At both ends of every stator tooth in a servo motor, something must keep the coil's wire off the steel and stop it from sliding off along the tooth; one design for both ends comes to 480,000 a year. The tooth is 4.6 mm wide and has a 1.6 mm hole, 25.3 mm from the motor's axis. Liners of 0.125 mm film keep the wire off its two flanks, and stand 1.5 mm out of the core at both ends. The coil of 0.55 mm enamelled wire fills radius 18 to 24 and stands 4.3 mm out from the core, of which the first 1.5 is room for the insulation. At the rear end a wiring board 1.2 mm thick lies 4.8 mm above the core and is located by notches of 1.6 mm at radius 25.75. The rotor's bore begins at radius 17 and the frame at 26.7; neighbouring teeth follow every 30 degrees. The winding is of class F, 155 C, and is potted in epoxy.

Thin walls that carry winding tension at 155 C suggest a glass-filled PPS, and the quantity suggests injection moulding. The parting lies in the face that rests on the core.

A saddle 1.5 mm thick covers the tooth's end, with its edges rounded to 0.6 mm so that the wire is not bent over a corner. Two walls of 0.9 mm hold the coil between radius 18 and 24. They stand 4.8 mm high, so the board rests on them 0.5 mm clear of the wire. The inner wall stays 0.1 mm outside the rotor's bore. The outer one is 11.4 mm wide and stops short of the next tooth's cap.

A 1.5 mm peg, 2.5 long, drops into the core's hole and keeps the cap in place until the wire traps it. A 1.4 mm post rises to 6.4 mm through the board's notch; a rib ties it to the outer wall. At the front end the post has no work, but one mould serves both ends.

The model, in build123d:

```python
"""Tooth insulator. Caps the end of a tooth, between the ends of its liners; the coil lies between the two walls, and the post locates the connection board."""

from build123d import *

TOOTH_W = 4.6
SHOE_Y = 18
YOKE_Y = 24
PEG_Y = 25.3
PEG_D = 1.5
PEG_L = 2.5
CAP_T, CAP_H, CAP_WALL = 1.5, 4.8, 0.9
CAP_INNER_W, CAP_OUTER_W, CAP_FOOT_Y = 7.2, 11.4, 26.5
POST_Y, POST_D, POST_H = 25.75, 1.4, CAP_H + 1.6


def discs(places, d, z):
    with BuildSketch(Plane.XY.offset(z)) as sketch:
        with Locations(*places):
            Circle(d / 2)
    return sketch.sketch


inner, outer = SHOE_Y - CAP_WALL / 2, YOKE_Y + CAP_WALL / 2
with BuildPart() as cap:
    with Locations((0, (inner + outer) / 2, 0)):
        Box(TOOTH_W, outer - inner, CAP_T, align=(Align.CENTER, Align.CENTER, Align.MIN))
    fillet(cap.edges().filter_by(Axis.Y).group_by(Axis.Z)[-1], 0.6)
    with BuildSketch():
        Polygon((-CAP_OUTER_W / 2 + 0.5, outer), (CAP_OUTER_W / 2 - 0.5, outer), (1.2, CAP_FOOT_Y), (-1.2, CAP_FOOT_Y), align=None)
    extrude(amount=CAP_T)
    with BuildSketch():
        with Locations((0, inner)):
            RectangleRounded(CAP_INNER_W, CAP_WALL, 0.3)
        with Locations((0, outer)):
            RectangleRounded(CAP_OUTER_W, CAP_WALL, 0.3)
        with Locations((0, (outer + POST_Y) / 2)):
            Rectangle(CAP_WALL, POST_Y - outer)
    extrude(amount=CAP_H, taper=0.6)
    extrude(discs([(0, POST_Y)], POST_D, CAP_T), POST_H - CAP_T, taper=0.6)
    extrude(discs([(0, PEG_Y)], PEG_D, 0), -PEG_L)
    chamfer(cap.edges().group_by(Axis.Z)[0], 0.3)

result = cap.part
```
